- Closes the front of a pool robot's belly and leads dirt from the floor into the filter basket.
- Datum: centre of the basket's 182 x 21 mm mouth; heights from the belly's outer face, 18 mm above the pool floor.
- Chassis floor: underside at 7, opening 186.6 x 25.6 mm. Below it the side walls stand 135.2 either side; the front edge is 50 ahead, the next plate 54 behind.
- Chassis pilots for 2.9 mm screws: 100 either side, 24 ahead; 25 either side, 16.5 behind.
- A driver must reach screws 40, 80 and 120 either side, 42 ahead.
- A rubber sleeve, 185.4 x 24.4 mm inside, foot at 10.5, seals up to the basket's underside at 19.
- A rubber wiper, 2.4 mm thick, hangs 14 below the face: straight, 23 behind, out to 87 either side, then forward to 1 ahead at 130. Gaps of 2.2 mm in the middle and at 43.5 and 87 either side part it into six blades. Their common foot is 3.5 thick.
- The brush support's foot, 39.5 ahead, rests on this part at height 7.
- 20,000 yearly.

The plate carries a duct and the brush support on its upper face and a wiper under the lower one. An ASA injection moulding does that in one piece, with duct and screw wells formed along the pull. ASA also stands sun and chlorine.

- **Plate:** 268.6 x 103.7 mm and 3.5 thick, 0.9 clear of each side wall. Low ribs fill the 3.5 mm up to the chassis; a short one bears the brush support.
- **Duct:** 2 mm walls rise to height 16, so the sleeve has 5.5 mm to grip. A wider shoulder under the chassis floor covers the 0.3 mm gap round the duct, where the pump would otherwise draw unfiltered water.
- **Wiper:** its blades pass through 2.7 mm slots and its foot is trapped above the plate. A rib 7 mm deep stands behind it, so only the lower half bends when the robot drives forward.
- **Screws:** the heads sit in wells, clear of the pool floor. Six 9 mm holes let the driver through.

CAD program (CadQuery, mm):

```python
"""Belly plate, in the robot's frame: the nose points to -y, and z = 0 is the pool floor.
The brief's datum lies at y = -89, z = 18. The guide strip is the brief's wiper."""

import math
import cadquery as cq

UP = (0, 0, 1)
DOWN = (0, 0, -1)
LEFT = (1, 0, 0)
FINE = 0.6
WALL, SKIN, THIN = 3.5, 3, 2  # frame pieces; covers; ribs and small pieces
SEAM = 0.3  # gap between covers
SMALL_CLEAR = 3.5
WELL = 7  # room for a small head and its driver
SIDE_IN = 134.6
BELLY_Z = 18
FLOOR_Z = 25
FRONT_Y = -139
NOSE_SCREWS = [(s * x, -131) for x in (40, 80, 120) for s in (1, -1)]
POCKET_L = 15
BELLY_X, BELLY_SEAM = SIDE_IN - SEAM, -35
SLOT_Y, SLOT_W, SLOT_L = -89, 182, 21
DUCT_TOP = 34
BLADE = [(0, -66), (43.5, -66), (87, -66), (130, -90)]  # joints of the guide strip
BLADE_T = 2.4
PLATE_SCREWS = [(s * x, y) for x, y in ((100, -113), (25, -72.5)) for s in (1, -1)]
DOOR_Z = 37


def lean(length, angle=FINE):
    """What a drafted face gains over that length."""
    return length * math.tan(math.radians(angle))


def bosses(d, places, length):
    """Drafted rounds on the belly, d across at their roots, that narrow upwards."""
    return cq.Workplane(origin=(0, 0, BELLY_Z)).pushPoints(places).circle(d / 2).extrude(length, taper=FINE)


def pins(d, places, length):
    return cq.Workplane(origin=(0, 0, BELLY_Z)).pushPoints(places).circle(d / 2).extrude(length)


def pad(w, l, r, at, length, way=UP, across=LEFT):
    """A drafted block, w by l at its root with corners of r, that narrows along way. w lies along across."""
    outline = cq.Sketch().rect(w, l)
    if r:
        outline = outline.vertices().fillet(r)
    return cq.Workplane(cq.Plane(at, across, way)).placeSketch(outline).extrude(length, taper=FINE)


def along_blade(t, z0, z1, short=0.0):
    """Bars t thick along the six lengths of the guide strip, from z0 down to z1 and short of each joint."""
    bars = []
    for a, b in zip(BLADE, BLADE[1:]):
        run = cq.Vector(*b) - cq.Vector(*a)
        middle = ((a[0] + b[0]) / 2, (a[1] + b[1]) / 2, z0)
        bar = pad(run.Length - 2 * short, t, 0, middle, z0 - z1, DOWN, across=run)
        bars += [bar, bar.mirror("YZ")]
    return bars


def behind_blade(near, far, z0, z1):
    """A band that follows the guide strip, between two distances behind it."""
    line = [(-x, y) for x, y in BLADE[:1:-1]] + BLADE[2:]
    points = [(x, y + near, z0) for x, y in line] + [(x, y + far, z0) for x, y in line[::-1]]
    root = cq.Wire.makePolygon([cq.Vector(*p) for p in points], close=True)
    tip = root.offset2D(-lean(abs(z1 - z0)), "intersection")[0].moved(cq.Location((0, 0, z1 - z0)))
    return cq.Workplane(obj=cq.Solid.makeLoft([root, tip]))


def suction_duct(inset, z0, z1):
    return pad(SLOT_W + 2 * inset, SLOT_L + 2 * inset, 5 + inset, (0, SLOT_Y, z0), z1 - z0)


top = BELLY_Z + WALL
plate = (
    cq.Workplane(origin=(0, (FRONT_Y + BELLY_SEAM - SEAM) / 2, BELLY_Z))
    .rect(2 * BELLY_X, BELLY_SEAM - SEAM - FRONT_Y)
    .extrude(WALL, taper=FINE)
)
for y in (FRONT_Y + 1.1, BELLY_SEAM - 3):
    plate = plate.union(pad(2 * BELLY_X - 0.2, THIN, 0, (0, y, top), FLOOR_Z - top))
plate = (
    plate
    .union(pad(THIN, POCKET_L + WALL, 0, (0, FRONT_Y + POCKET_L / 2 + 2.5, top), FLOOR_Z - top))  # bears the brush support
    .union(suction_duct(WALL, BELLY_Z, FLOOR_Z))  # this shoulder shuts the gap round the duct in the chassis' floor
    .union(suction_duct(THIN, BELLY_Z, DUCT_TOP))
    .union(behind_blade(1.7, 4.3, BELLY_Z, BELLY_Z - 7))
    # Cups for screw heads, from the belly up to the chassis: their outsides, then their insides.
    .union(bosses(WELL + 4, PLATE_SCREWS, FLOOR_Z - BELLY_Z))
    .cut(suction_duct(0, BELLY_Z, DOOR_Z))
    .cut(bosses(WELL + 0.4, PLATE_SCREWS, FLOOR_Z - SKIN - BELLY_Z))
    .cut(pins(SMALL_CLEAR, PLATE_SCREWS, FLOOR_Z))
)
for bar in along_blade(BLADE_T + 0.3, top, BELLY_Z, short=0.9):
    plate = plate.cut(bar)
plate = plate.cut(pins(WELL + 2, NOSE_SCREWS, WALL))

result = plate
```
